A wristwatch, buckled round a soft foam cushion, stands in the open well of a small display car, and this part is the bottom of that well. The side walls are 5 mm thick and 30 mm apart, with slots 5.55 mm high running from 20 to 75 mm behind the front axle; a cross wall ends at 15.5 mm, and the cushion's underside must rest level with the top of a 5 mm sheet in those slots. Straps and clasps up to 24 mm wide pass under the cushion, the clasp hanging lower behind 65 mm, and must not catch when the cushion is lifted; a leaning hand can press 100 N down through the foam, and 300 are needed a year.

The slots call for 5 mm sheet, so the floor is laser-cut acrylic. Its rails reach 4.5 mm into each wall over the full 55 mm, and stop 0.5 mm short of the outer face.

A slot 27 mm wide gives the strap 1.5 mm a side. It is milled 3 mm deep from 24 mm back, which leaves a 2 mm bed to carry the strap and stop the cushion. Behind 65 mm it is cut right through for the clasp.

What remains beside the slot inside the well is 1.5 mm wide. A 1.5 mm bevel along the top takes all of it, so no ledge catches the strap on its way down. The way up needs the same: behind 65 mm, a clasp that hangs below the 5 mm sheet lies between walls 30 mm apart and must come back through 27 mm, and square lower edges, 1.5 mm wide a side, would catch it. So the two long lower edges of the open slot have a 1.5 mm bevel as well, which leaves 2 mm of upright edge between the bevels. It runs on round the corners and under the end of the bed, where 0.5 mm stays upright. These corners have a radius of 1 mm, which leaves at most 0.2 mm of flat underside beside the wall; the 3.5 mm of the milled slot would leave up to 1.4 mm for a clasp to catch on.

With 100 N spread between the walls, the moment is 100 × 30/8 = 375 N·mm. The bed is 2 mm thick over 39.5 mm, up to the bevel under its end, which gives 39.5 × 2²/6 = 26 mm³. That is 14 MPa, against about 70 MPa at break. A tongue fills the well forward to 0.3 mm from the cross wall.

The model, in FreeCAD:

```python
"""Floor."""

import FreeCAD as App
import Part
from FreeCAD import Vector

thick = 5
tab_play, tab_short = 0.3, 0.5  # a slot has this play on the thickest sheet; a tab ends short of the outer face
tab_lead = 0.5
well_w = 30
body_w = well_w + 2 * thick
dash_s = 15.5
floor_tab_s, floor_end_s = 20, 75  # each rail is let into its side plate from end to end
strap_slot_s, strap_slot_w, strap_slot_r = 24, 27, 3.5  # clears a 26 mm strap or clasp
bed_t, bed_end_s = 2, 65  # the bottom of the slot carries strap and watch; behind it the slot is open for the clasp
clasp_slot_r = 1  # of the open slot; a larger corner would leave a ledge beside the lower bevel
strap_lead = (well_w - strap_slot_w) / 2  # the bevels run out at the side plate, and leave no ledge above or below to catch on
tol = 0.001


def upright(shape):
    """The vertical edges of a box."""
    return [e for e in shape.Edges if e.BoundBox.ZLength > thick / 2]


def tab(length, width):
    """A tab through the origin, with a lead-in at both ends."""
    box = Part.makeBox(length, width, thick, Vector(-length / 2, -width / 2, 0))
    return box.makeChamfer(tab_lead, upright(box))


def slot(start_s, radius, z):
    """A slot with round corners, from start_s out past the end of the floor."""
    box = Part.makeBox(strap_slot_w, floor_end_s, thick, Vector(-strap_slot_w / 2, -start_s - floor_end_s, z))
    return box.makeFillet(radius, upright(box))


floor = Part.makeBox(well_w, strap_slot_s - dash_s, thick, Vector(-well_w / 2, -strap_slot_s - tab_play, 0))
rails = tab(body_w - 2 * tab_short, floor_end_s - floor_tab_s)
floor = floor.fuse(rails.translated(Vector(0, -(floor_tab_s + floor_end_s) / 2, 0))).removeSplitter()
floor = floor.cut(slot(bed_end_s, clasp_slot_r, 0))
floor = floor.cut(slot(strap_slot_s, strap_slot_r, bed_t)).removeSplitter()


def slot_edges(z, start_s):
    """The edges of the slot at height z, from start_s to the end of the floor."""
    edges = []
    for e in floor.Edges:
        c = e.CenterOfMass
        if abs(c.z - z) < tol and abs(c.x) < well_w / 2 and -floor_end_s < c.y < -start_s + tol:
            edges.append(e)
    return edges


floor = floor.makeChamfer(strap_lead, slot_edges(thick, strap_slot_s))
floor = floor.makeChamfer(strap_lead, slot_edges(0, bed_end_s))  # round the open slot, for the clasp on its way up

result = floor
Part.show(result)
```
